This contact joins two neighbouring AA cells in series at one end of a toy's battery bay; at two per toy, 200,000 are needed a year. The cells' axes are 15 mm apart. One cell offers its plus nub, and the other presses on a coil spring, 4.4 mm inside, which is soldered to the contact on that cell's axis. The contact enters from the open underside into a slot 26.6 mm wide and about 1 mm deep, which ends at a roof 7.9 mm above the cells' axes. The roof is 1.6 mm thick and has an opening of 2.6 × 1.2 mm midway between the cells. It carries 0.8 A in running and 2.4 A for a moment at starting, and must stay put when cells are changed.

A flat plate does the whole job, so I stamp it from 0.5 mm DC01 steel and nickel it, which resists rust and takes solder. It is 26 mm wide, to slide in the slot with up to 0.3 mm at each side, and 12.9 mm high, from 5 mm below the cells' axes up to the roof.

A tab 2 mm wide goes through the roof's opening and is bent over on top. That holds the plate against the pull of cell changes without a screw or glue.

Two dimples, 0.8 mm high, are pressed on the cells' axes. One meets the plus nub at a definite point. The other is 4.2 mm across at its foot and centres the spring for soldering. Because both dimples are alike, the same plate serves at both ends of the bay.

CAD program (FreeCAD, mm):

```python
"""Bridge, drawn as fitted, with its tab bent over the roof; bent = False gives it as stamped, with the tab straight to go in.

+y is up in the toy and +z points to the cells. The origin is on the plate's back, midway between the two cells' axes.
"""

import math
import FreeCAD as App
import Part
from FreeCAD import Vector

THIN = 1.6
CELL_PITCH = 15
CELL_Z = 15.5
BAY_TOP_Z = 23.4
CONTACT_T, CONTACT_W, CONTACT_Z, DIMPLE_D, DIMPLE_H = 0.5, 11, 10.5, 2.6, 0.8
FIX_X, FIX_W, FIX_L, FIX_R = 0, 2, 2.5, 0.5  # the contact is held by a tab, bent over the bay's roof


def blank(corners):
    """A flat face from corners (x, y, radius)."""
    arcs = []
    for i, (x, y, r) in enumerate(corners):
        corner = Vector(x, y, 0)
        before = (Vector(*corners[i - 1][:2], 0) - corner).normalize()
        after = (Vector(*corners[(i + 1) % len(corners)][:2], 0) - corner).normalize()
        half_angle = before.getAngle(after) / 2
        setback = r / math.tan(half_angle)
        middle = corner + (before + after).normalize() * (r / math.sin(half_angle) - r)
        arcs.append((corner + before * setback, middle, corner + after * setback))
    edges = []
    for i, arc in enumerate(arcs):
        edges.append(Part.LineSegment(arcs[i - 1][2], arc[0]).toShape())
        edges.append(Part.Arc(*arc).toShape())
    return Part.Face(Part.Wire(edges))


FIX_FLAT = THIN - FIX_R + math.pi / 2 * (FIX_R + CONTACT_T / 2) + FIX_L


def contact_outline(cells, fix=FIX_FLAT):
    """Corners (x, y, radius) of a flat contact plate about the axis of its cells."""
    half, low, top = (CONTACT_W + (cells - 1) * CELL_PITCH) / 2, CONTACT_Z - CELL_Z, BAY_TOP_Z - CELL_Z
    left, right = FIX_X - FIX_W / 2, FIX_X + FIX_W / 2
    finger = [(right, top, 0.3), (right, top + fix, 0.3), (left, top + fix, 0.3), (left, top, 0.3)]
    return [(-half, low, 0.5), (half, low, 0.5), (half, top, 0.4), *finger, (-half, top, 0.4)]


def dimples(cells):
    return [((k - (cells - 1) / 2) * CELL_PITCH, 0) for k in range(cells)]


cells = 2
bent = True

bend_y, bend_z = BAY_TOP_Z + THIN - CELL_Z - FIX_R, CONTACT_T + FIX_R
plate = blank(contact_outline(cells, THIN - FIX_R if bent else FIX_FLAT)).extrude(Vector(0, 0, CONTACT_T))

if bent:
    def at(y, z):
        return Vector(FIX_X - FIX_W / 2, bend_y + y, bend_z + z)

    outer, inner = FIX_R + CONTACT_T, FIX_R
    c = math.sqrt(0.5)
    profile = Part.Wire([
        Part.LineSegment(at(-0.4, -outer), at(0, -outer)).toShape(),
        Part.Arc(at(0, -outer), at(outer * c, -outer * c), at(outer, 0)).toShape(),
        Part.LineSegment(at(outer, 0), at(outer, FIX_L)).toShape(),
        Part.LineSegment(at(outer, FIX_L), at(inner, FIX_L)).toShape(),
        Part.LineSegment(at(inner, FIX_L), at(inner, 0)).toShape(),
        Part.Arc(at(inner, 0), at(inner * c, -inner * c), at(0, -inner)).toShape(),
        Part.LineSegment(at(0, -inner), at(-0.4, -inner)).toShape(),
        Part.LineSegment(at(-0.4, -inner), at(-0.4, -outer)).toShape(),
    ])
    plate = plate.fuse(Part.Face(profile).extrude(Vector(FIX_W, 0, 0))).removeSplitter()

# the dimples' sides slope at 45 degrees
root_r, tip_r = DIMPLE_D / 2 + DIMPLE_H, DIMPLE_D / 2
for x, y in dimples(cells):
    plate = plate.fuse(Part.makeCone(root_r, tip_r, DIMPLE_H, Vector(x, y, CONTACT_T)))
for x, y in dimples(cells):
    plate = plate.cut(Part.makeCone(root_r, tip_r, DIMPLE_H, Vector(x, y, 0)))

result = plate.removeSplitter()
Part.show(result)
```
